- One piece for two jobs on a robot's side wall: it holds the end bearing of a lift shaft inside, and is the pivot of a wheel rocker outside.
- Datum: the shaft's axis and the wall's outer face. The wall is 12 mm thick with a 55 mm hole.
- Inside: spherical bearing, 42 mm outside, outer ring 16 mm wide, centred 26 mm in. The shaft's 25 mm end reaches to 15 mm from the datum face. Load 7 kN.
- Outside: the rocker's axis is parallel, 39 mm to one side. Its two flanged bushes have a 35 mm bore, with a 4 mm radius at the mouth. They span 10 to 62 mm from the wall. A supporting ring 2.5 mm thick goes on outside them, with 0.3 mm of end play.
- Rocker load: 6 kN upward, normally at 36 mm from the wall. At worst the rocker's castor hangs over a dip. The drive wheel's 6 kN then act 75 mm from the wall and 170 mm ahead of the pivot, and the rocker's stop, 30 mm from the wall and 125 mm behind the pivot, adds 6 x 170 / 125 = 8.2 kN the same way.
- The rocker swings 2.6° each way, and must come off for service.
- 600 a year.

Two parallel axes 39 mm apart are too close for separate flanges, so one flange carries both. The piece is turned from 42CrMo4: spigot and bearing seat on the shaft's axis, then the journal off centre.

The 54.9 mm spigot drops into the wall's hole. Its seat has a shoulder behind the bearing, and a 38 mm recess beyond leaves the shaft's end 3 mm free.

The flange is 10 mm thick, which puts the first bush where it belongs, and 126 mm across to take the offset journal. Four M8 screws on a 108 mm circle hold it.

At worst 6 kN act 65 mm from the flange, and the stop's 8.2 kN 20 mm from it: 390 + 164 = 554 N m, or 132 MPa in the 35 mm journal before the notch. Even doubled by the notch, that is under half the yield point of quenched and tempered 42CrMo4. The root has a 3 mm radius, which fits inside the bushes' 4 mm mouth. The journal is hardened and ground for the dry bushes. A circlip groove near its end lets the rocker slide off.

The part in build123d (millimetres):

```python
"""Pivot housing. Carries the rear lift shaft inside the wall, and a side rocker outside it and further forward."""

import math
from build123d import *

def sin(degrees):
    return math.sin(math.radians(degrees))


def cos(degrees):
    return math.cos(math.radians(degrees))


def polar(radius, angle, about=(0, 0)):
    return (about[0] + radius * cos(angle), about[1] + radius * sin(angle))


def circle_of(count, diameter, start=0, about=(0, 0)):
    return [polar(diameter / 2, start + 360 * k / count, about) for k in range(count)]


CLEAR = {3: 3.4, 4: 4.5, 5: 5.5, 6: 6.6, 8: 9, 10: 11, 12: 13.5}  # ISO 273 clearance holes
LEAD_IN = 0.5
RUNNING, TIGHT = 0.04, 0.04  # off a shaft that runs, off a bore that a bearing is pressed into
WALL_T = 12
WALL_IN = 228
WALL_OUT = WALL_IN + WALL_T
SHAFT_Z, SHAFT_XS = 120, (-105, 209)
PIVOT_AT = (170, SHAFT_Z)
PIVOT_D = 35
PIVOT_ROOT_R = 3
ECCENTRIC = SHAFT_XS[1] - PIVOT_AT[0]  # in a pivot housing, from the rear lift shaft to the rocker's journal
PIVOT_FLANGE_T = 10
SIDE_FLANGE_D, SIDE_SCREWS = 126, circle_of(4, 108, 45)
PIVOT_BUSH = (35, 39, 16, 47, 2)  # ISO 3547-1: bore, outside, length, flange, its thickness
BOSS_L = 48
SHIM_T = 2.5
END_PLAY = 0.3
BOSS_START = PIVOT_FLANGE_T + PIVOT_BUSH[4]
PIVOT_CLIP_Z = BOSS_START + BOSS_L + PIVOT_BUSH[4] + END_PLAY + SHIM_T
SHAFT_L = 402
CIRCLIP = {20: (19, 1.2, 1.3), 35: (33, 1.5, 1.6)}  # DIN 471: groove, thickness, groove width
SHAFT_BEARING = (25, 42, 20, 16, 35.5)  # ISO 12240-1 GE25: bore, outside, widths, ball
JOURNAL_COLLAR = (30, 2)
SHAFT_FLOAT = 1
BEARING_Y = SHAFT_L / 2 + JOURNAL_COLLAR[1] + SHAFT_FLOAT + SHAFT_BEARING[2] / 2
HOUSING_D = 55
HOUSING_PLAY = 0.1
HOUSING_L, HOUSING_SEAT, HOUSING_ROOM = WALL_OUT - BEARING_Y + SHAFT_BEARING[3] / 2, SHAFT_BEARING[1] - TIGHT, (38, 6)
UP = (0, 0, 1)


def round_bar(d, z0, z1, at=((0, 0),), mode=Mode.ADD):
    with Locations(*[(x, y, (z0 + z1) / 2) for x, y in at]):
        Cylinder(d / 2, abs(z1 - z0), mode=mode)


def drill(d, z0, z1, at=((0, 0),)):
    round_bar(d, z0, z1, at, Mode.SUBTRACT)


def outline(*corners, on=Plane.XY):
    """A polygon; a third number on a corner is its radius."""
    with BuildSketch() as shape:
        Polygon(*[c[:2] for c in corners], align=None)
        for x, y, r in (c for c in corners if len(c) > 2):
            fillet(shape.vertices().sort_by_distance((x, y, 0))[0], r)
    face = shape.face()
    return on * (face if face.normal_at().Z > 0 else -face)


def turn(*profile):
    """Revolves a half section of (radius, z) about z."""
    revolve(outline(*profile, on=Plane.XZ), Axis.Z)


def clip_end(d, z, beyond):
    """A pin's end from its circlip groove, whose outer flank lies a clip's thickness past z."""
    groove, t, width = CIRCLIP[d]
    r, start, end = (d - RUNNING) / 2, z + t - width, z + t + beyond
    return [(r, start), (groove / 2, start), (groove / 2, z + t), (r, z + t), (r, end - 1), (r - 1, end), (0, end)]


def pivot_flange(d):
    """From the face that bears on the chassis."""
    return [(d / 2 - LEAD_IN, 0), (d / 2, LEAD_IN), (d / 2, PIVOT_FLANGE_T), (0, PIVOT_FLANGE_T)]


def pivot_journal(x):
    """On the flange, so far off its axis. The radius at its root lies inside the bend of the bush's flange."""
    r = (PIVOT_D - RUNNING) / 2
    section = [(0, 0), (r + PIVOT_ROOT_R + 1, 0), (r + PIVOT_ROOT_R + 1, PIVOT_FLANGE_T), (r, PIVOT_FLANGE_T, PIVOT_ROOT_R), *clip_end(PIVOT_D, PIVOT_CLIP_Z, 4)]
    revolve(outline(*[(x + radius, *rest) for radius, *rest in section], on=Plane.XZ), Axis((x, 0, 0), UP))


def cup_profile():
    """The spigot that goes in through a side wall, with the seat of a shaft's bearing; z points out of the wall."""
    r, seat, room_r = (HOUSING_D - HOUSING_PLAY) / 2, HOUSING_SEAT / 2, HOUSING_ROOM[0] / 2
    shoulder = SHAFT_BEARING[3] - HOUSING_L
    floor = shoulder + HOUSING_ROOM[1]
    return [(0, floor), (room_r, floor), (room_r, shoulder), (seat, shoulder), (seat, LEAD_IN - HOUSING_L), (seat + LEAD_IN, -HOUSING_L), (r - 1, -HOUSING_L), (r, 1 - HOUSING_L), (r, 0)]


with BuildPart() as housing:
    turn(*cup_profile(), *pivot_flange(SIDE_FLANGE_D))
    pivot_journal(ECCENTRIC)
    drill(CLEAR[8], 0, PIVOT_FLANGE_T, SIDE_SCREWS)

result = housing.part
```
